Forty times a year, this part links a gearmotor to the wheel of a mine rover and carries that wheel outboard. Along its axis from the body wall's outer face, the motor's 12 mm shaft ends at 40 mm with a 4 x 4 x 28 key centred at 24.5; a 25 x 42 x 9 ball bearing at 10.2 to 19.2 must locate the part both ways; a needle bearing's 17 x 22 x 13 inner ring lies at 55 to 68; a seal rubs on 17 mm at 70 to 77; the hub's 17 mm bore runs from 79 to 99 with a 5 x 5 x 18 key centred at 89, and its cap, held by an M8 bolt, bottoms on the part's end at 101.2. The room starts at 4 mm and is 38 mm across beside the ball bearing, 28 mm at the needle bearing; torque is 10 N m, 20 at peak, and a 1.7 kN blow can strike the wheel at 141 mm, in wet grit and with every gram counted.

The blow decides the material. Its lever to the needle bearing is 79.5 mm, so 135 N m bends a 17 mm section: 288 MPa nominal with the bore counted. 42CrMo4 carries that with room to spare, and nickel plating keeps rust off.

The part is turned and its journals are ground. From the motor's end it has a 25 mm journal with a circlip groove, a 29 mm collar on the ball bearing's other side, a 22 mm body and the 17 mm seat. Circlip and collar hold the bearing between them, which locates the axle both ways.

The 12 mm socket is 37.5 mm deep. It is blind, so no broach can pass through: the keyway is slotted with a single-point tool, which needs somewhere to run out and the chips somewhere to go, so it ends in a 5 mm cross hole at 41 mm. Under the keyway 3.2 mm of the 22 mm body remains.

For weight, the tap drill for the M8 thread goes on to 50 mm depth at 6.8 mm. It stops 6.7 mm short of the socket, so the axle stays closed to water.

CAD program (FreeCAD, mm):

```python
"""Axle."""

import FreeCAD as App
import Part
from FreeCAD import Vector

WHEEL_X = 202  # inner faces of the wheels
HALF_W = 163
HALF_GAP = 10
PAN_T = 1.2  # spun inner disc and dish
DISH_Z = 64
HUB_CAP_Z = DISH_Z + PAN_T
WHEEL_Z = WHEEL_X - HALF_GAP / 2 - HALF_W
AXLE_BEARING = (17, 30, 13, 22)  # RNA4903 on its inner ring, 14.6 kN static: bore, outside, width, over the inner ring
SOCKET_BEARING = (25, 42, 9, 30.4)  # 6905-2RS, 4.55 kN static; it locates the axle both ways
AXLE_CLIP, CLIP_SLOT = (23.9, 1.2, 3, 4.4), 1.3  # DIN 471 25 x 1.2: groove, thickness, back, lugs
AXLE_SEAL = (17, 30, 7)  # DIN 3760
AXLE_D = AXLE_BEARING[0]
MOUNT_T = 8
MOUNT_LIP = 2
END_FLOAT = 0.2
SOCKET_BEARING_Z, AXLE_BEARING_Z, SEAL_Z = MOUNT_T + MOUNT_LIP + END_FLOAT, 55, 70
HOUSING_END = SEAL_Z + AXLE_SEAL[2]
SHAFT_D = 12
AXLE_FROM, AXLE_TO, SOCKET_DEPTH, END_THREAD = 7, WHEEL_Z + HUB_CAP_Z + 2, 37.5, 20
AXLE_COLLAR, AXLE_BODY_D, AXLE_HOLLOW = (29, 2.5), 22, (6.8, 50)  # the end thread's tap drill goes on, to lighten the axle
MOTOR_KEY = (4, 28, 2.5, 1.8)
RUNOUT_D, RUNOUT_Z = 5, 41  # cross hole in which the socket's keyway ends
HUB_KEY, HUB_KEY_Z = (5, 18, 3, 2.3), 89  # 45 MPa at 10 N m
TIGHT = 0.01
SLIP = 0.04


def outline(corners):
    """A face in the XZ plane through corners, of which the square ones after the first may be rounded or chamfered."""
    points = [Vector(c[0], 0, c[1]) for c in corners]
    edges, last = [], points[0]
    for i in range(1, len(corners)):
        p = points[i]
        if len(corners[i]) == 2:
            edges.append(Part.makeLine(last, p))
            last = p
            continue
        size = abs(corners[i][2])
        back = (points[i - 1] - p).normalize() * size
        ahead = (points[(i + 1) % len(points)] - p).normalize() * size
        start, end = p + back, p + ahead
        edges.append(Part.makeLine(last, start))
        if corners[i][2] > 0:
            center = p + back + ahead
            middle = center + (p - center).normalize() * size
            edges.append(Part.Arc(start, middle, end).toShape())
        else:
            edges.append(Part.makeLine(start, end))
        last = end
    edges.append(Part.makeLine(last, points[0]))
    return Part.Face(Part.Wire(edges))


def axle_section(stock=0):
    """stock: what is left on the journals and in the socket for grinding."""
    near, far, hub_seat, socket = (SOCKET_BEARING[0] + TIGHT) / 2 + stock, (AXLE_D + TIGHT) / 2 + stock, (AXLE_D - SLIP) / 2 + stock, SHAFT_D / 2 - stock
    collar, body, socket_end, collar_from = AXLE_COLLAR[0] / 2, AXLE_BODY_D / 2, AXLE_FROM + SOCKET_DEPTH, SOCKET_BEARING_Z + SOCKET_BEARING[2]
    collar_to, groove, groove_from = collar_from + AXLE_COLLAR[1], AXLE_CLIP[0] / 2, SOCKET_BEARING_Z - CLIP_SLOT
    return [(0, socket_end), (socket, socket_end), (socket, AXLE_FROM, -1), (near, AXLE_FROM, -0.5),
            (near, groove_from), (groove, groove_from), (groove, SOCKET_BEARING_Z), (near, SOCKET_BEARING_Z), (near, collar_from), (collar, collar_from, -0.3),
            (collar, collar_to, -0.3), (body, collar_to, 2), (body, AXLE_BEARING_Z, -0.5), (far, AXLE_BEARING_Z), (far, HOUSING_END),
            (hub_seat, HOUSING_END + 1), (hub_seat, AXLE_TO, -1), (0, AXLE_TO)]


def keyway(key, z, shaft_d):
    """The floor of a shaft's keyway, which opens toward +x."""
    width, length, depth, _ = key
    x, y, straight = shaft_d / 2 - depth, width / 2, (length - width) / 2
    a, b = Vector(x, -y, z - straight), Vector(x, -y, z + straight)
    c, d = Vector(x, y, z + straight), Vector(x, y, z - straight)
    return Part.Face(Part.Wire([
        Part.makeLine(a, b),
        Part.Arc(b, Vector(x, 0, z + length / 2), c).toShape(),
        Part.makeLine(c, d),
        Part.Arc(d, Vector(x, 0, z - length / 2), a).toShape(),
    ]))


width, _, _, depth = MOTOR_KEY
axle = outline(axle_section()).revolve(Vector(0, 0, 0), Vector(0, 0, 1), 360)
axle = axle.cut(keyway(HUB_KEY, HUB_KEY_Z, AXLE_D).extrude(Vector(AXLE_D, 0, 0)))
axle = axle.cut(Part.makeBox(SHAFT_D / 2 + depth, width, RUNOUT_Z - AXLE_FROM, Vector(0, -width / 2, AXLE_FROM)))
axle = axle.cut(Part.makeCylinder(RUNOUT_D / 2, AXLE_BODY_D, Vector(0, 0, RUNOUT_Z), Vector(1, 0, 0)))
end, down = Vector(0, 0, AXLE_TO), Vector(0, 0, -1)
axle = axle.cut(Part.makeCylinder(4, END_THREAD, end, down))  # M8
axle = axle.cut(Part.makeCylinder(AXLE_HOLLOW[0] / 2, AXLE_HOLLOW[1], end, down))

result = axle
Part.show(result)
```
